- Core of a driven wheel on a 775 kg transport robot; a polyurethane tyre is moulded on to it.
- Wheel with tyre: 180 mm diameter, 50 mm wide. The tyre needs at least 6 mm of thickness under its tread.
- Datum: the wheel's inner side. The reducer's output flange, 70 mm across, ends 15.65 mm outwards from it. The flange stands 8 mm proud of a fixed 90 mm housing, which must not rub.
- Flange: six M8 threads, 16 mm deep, on a 52 mm circle. A 6 H7 hole on the same circle, midway between two threads, clocks the wheel by a bought pin with a 4 mm shank.
- Loads: 1.5 kN radial, 100 N m peak torque.
- No screw head may pass the outer side.
- 800 a year.

A turned 6061 slug suits 800 a year and needs no casting tool. The rim is 164 mm across with a 10 mm wall, dished to 144 mm from both sides, so metal stays only where tyre and flange need it.

The web is 15 mm thick, with a 3 mm deep register of 70.03 mm that centres it on the flange. That leaves 12 mm under the screw heads and 5 mm of air to the fixed housing. The heads sit inside a 22 mm deep dish.

Six M8 screws carry the torque by friction: at 15 kN each and a friction of 0.15, on a 26 mm radius, they hold about 350 N m against 100. The pin only clocks the wheel, so its 3.98 mm press hole goes into the hub, and no pressing force reaches the reducer.

A rib 14 mm wide and 167 mm across keys the tyre to the rim and still leaves 6.4 mm of polyurethane over it. Register and inner rim are cut in one chucking.

The model, in build123d:

```python
"""Wheel hub. Stands on its inner face"""

from math import cos, radians, sin
from build123d import *

T13 = 12.7
CLEAR = {3: 3.4, 4: 4.5, 5: 5.5, 6: 6.6, 8: 9, 10: 11}  # ISO 273 medium
WHEEL_W = 50
WHEEL_Y = 265
CASTER_Y = 220
REDUCER_OUT = 42
REDUCER_Y = CASTER_Y - T13 / 2
OUTPUT_D = 70
OUTPUT_PCD = 52
HUB_D, HUB_DISH, HUB_WEB, HUB_RECESS, HUB_BORE = 164, 144, 12, 3, 25
PIN_SHANK = (4, 6)
HUB_RIB_D = 167
HUB_RIB_W = 14
HUB_SEAT = REDUCER_Y + REDUCER_OUT - (WHEEL_Y - WHEEL_W / 2)  # from the wheel's inner face
DOWEL_PRESS = 0.02
ON = (Align.CENTER, Align.CENTER, Align.MIN)
UNDER = (Align.CENTER, Align.CENTER, Align.MAX)


def circle_of(diameter, count, start=0, centre=(0, 0)):
    return [(centre[0] + diameter / 2 * cos(radians(start + 360 * k / count)), centre[1] + diameter / 2 * sin(radians(start + 360 * k / count))) for k in range(count)]


def ring(d, z0, z1, mode=Mode.ADD):
    with Locations((0, 0, z0)):
        Cylinder(d / 2, z1 - z0, align=ON, mode=mode)


def bore(d, z0, z1):
    ring(d, z0, z1, Mode.SUBTRACT)


def holes(places, d, depth, top=0, sink=0, tip=False):
    """Holes from (x, y) on the level top, or from places whose z points out of the piece."""
    with Locations(*[p if isinstance(p, Location) else Pos(*p, top) for p in places]):
        Cylinder(d / 2, depth, align=UNDER, mode=Mode.SUBTRACT)
        if sink:
            Cone(d / 2, sink / 2, (sink - d) / 2, align=UNDER, mode=Mode.SUBTRACT)
        if tip:
            with Locations((0, 0, -depth)):
                Cone(0, d / 2, 0.3 * d, align=UNDER, mode=Mode.SUBTRACT)


def rims(part, *where):
    """The circles about z of these (diameter, z)."""
    circles = part.edges().filter_by(GeomType.CIRCLE)
    return [e for e in circles for d, z in where if abs(e.radius - d / 2) < 1e-3 and (e.arc_center - Vector(0, 0, z)).length < 1e-3]


inner, outer = HUB_SEAT - HUB_RECESS, HUB_SEAT + HUB_WEB
with BuildPart() as hub:
    ring(HUB_D, 0, WHEEL_W)
    ring(HUB_RIB_D, (WHEEL_W - HUB_RIB_W) / 2, (WHEEL_W + HUB_RIB_W) / 2)  # keys the tyre, which also bonds to the primed rim
    bore(HUB_DISH, 0, inner)
    bore(HUB_DISH, outer, WHEEL_W)
    bore(OUTPUT_D + 0.03, inner, HUB_SEAT)
    bore(HUB_BORE, 0, WHEEL_W)
    fillet(rims(hub, (HUB_DISH, inner), (HUB_DISH, outer)), 4)
    chamfer(rims(hub, (HUB_DISH, 0), (HUB_DISH, WHEEL_W), (OUTPUT_D + 0.03, inner)), 1)
    holes(circle_of(OUTPUT_PCD, 6, 30), CLEAR[8], HUB_WEB, outer)
    holes([(OUTPUT_PCD / 2, 0)], PIN_SHANK[0] - DOWEL_PRESS, HUB_WEB, outer)

result = hub.part
```
